This part carries a lifting frame that opens carton flaps; the frame hangs from two guide rods and is moved by one upright air cylinder. All sizes count from the cylinder's axis. A cylinder stand screws in there with an M30 x 1.5 thread. At 130 mm to each side two flanged ball bushes sit flange to flange on the part; the lower one's 32 mm body reaches down through it, and four M5 screws on a 30.4 mm square hold both. The support is a slotted rail 60 mm wide, its middle 110 mm behind the axis and its two slots 30 mm apart, for M6 nuts. A clear pane stands 135 mm behind the axis. The hanging unit weighs about 13 kg, with its centre 270 mm and its front edge 595 mm in front of the axis, and the cylinder pushes it down with up to 482 N or pulls it up with up to 415 N. We make 40 machines a year, with one in each.

Two rods 260 mm apart run freely only if their bushes are parallel, so both seats belong in one piece and are bored in one setup. I mill it from 15 mm 6061 tooling plate.

The outline is 330 x 160 mm. It ends 1 mm short of the pane and leaves 10 mm of metal in front of each 32 mm H7 seat.

About the rail's front edge the load tips the plate with 13 x 9.81 x 0.35 = 45 N m. It is worse when the frame comes down on an obstacle under the middle of its front edge, which then bears the cylinder's 482 N and the unit's own 128 N. This lifts the plate about its own rear edge, 134 mm behind the axis, with 610 x 0.729 - 128 x 0.404 = 393 N m. Four M6 screws at 95 and 125 mm, 200 mm apart across, hold it; the front pair then takes about 4,800 N each, which the rail's slots must prove in a test.

At the rail's front edge the full 330 x 15 mm section has a modulus of 12,400 mm³, so the same obstacle's 610 x 0.675 - 128 x 0.35 = 367 N m gives 30 MPa. The thickness serves the threads instead: it gives the M30 x 1.5 ten turns and the M5 bush screws nearly three diameters.

The part in CadQuery (millimetres):

```python
"""Flap mount."""

import cadquery as cq

SIDES = (-1, 1)
CLEAR = {3: 3.4, 4: 4.5, 5: 5.5, 6: 6.6, 8: 9, 16: 17}  # ISO 273 holes
LEAD_IN = 0.5
THICK_PLATE = 15
CORNER = 7
HALF = 30
SLOT = 15
CELL_D = 1500
REAR_Y = CELL_D - HALF
GUARD_T = 5
CYLINDER = {16: dict(d=20, nose=16, nose_l=17, rod=6, out=25, thread=6, pitch=1, free=13, base=60, newtons=121),
            25: dict(d=30, nose=22, nose_l=22, rod=10, out=35, thread=10, pitch=1.25, free=15, base=76, newtons=295),
            32: dict(d=38, nose=30, nose_l=26, rod=12, out=41, thread=10, pitch=1.25, free=15, base=85, newtons=482)}  # ISO 6432 pattern; out: to the lock nut's face; free: the thread beyond it
BUSH_D = 32
BUSH_PITCH = 30.4
FLAP_Y = 1360
FLAP_RODS = 130
FLAP_MOUNT = (330, 160)
FLAP_MOUNT_PITCH = 200


def square(pitch, centre=(0, 0), across=None):
    return [(centre[0] + i * pitch / 2, centre[1] + j * (across or pitch) / 2) for i in SIDES for j in SIDES]


def bush_screws(rods):
    return [spot for s in SIDES for spot in square(BUSH_PITCH, (s * rods, 0))]


def flap_mount_screws():
    return square(FLAP_MOUNT_PITCH, (0, REAR_Y - FLAP_Y), 2 * SLOT)


t, rear = THICK_PLATE, CELL_D - GUARD_T - 1 - FLAP_Y

plate = (
    cq.Workplane("XY")
    .box(*FLAP_MOUNT, t, centered=(True, True, False))
    .edges("|Z")
    .fillet(CORNER)
    .translate((0, rear - FLAP_MOUNT[1] / 2, 0))
)
plate = (
    plate.faces(">Z")
    .workplane(origin=(0, 0, t))
    .tag("top")
    .hole(CYLINDER[32]["nose"])
    .workplaneFromTagged("top")
    .pushPoints([(s * FLAP_RODS, 0) for s in SIDES])
    .cskHole(BUSH_D, BUSH_D + 2 * LEAD_IN, 90)  # for the lower LMK20L bushes
    .workplaneFromTagged("top")
    .pushPoints(bush_screws(FLAP_RODS))
    .hole(5)
    .workplaneFromTagged("top")
    .pushPoints(flap_mount_screws())
    .hole(CLEAR[6])
)

result = plate
```
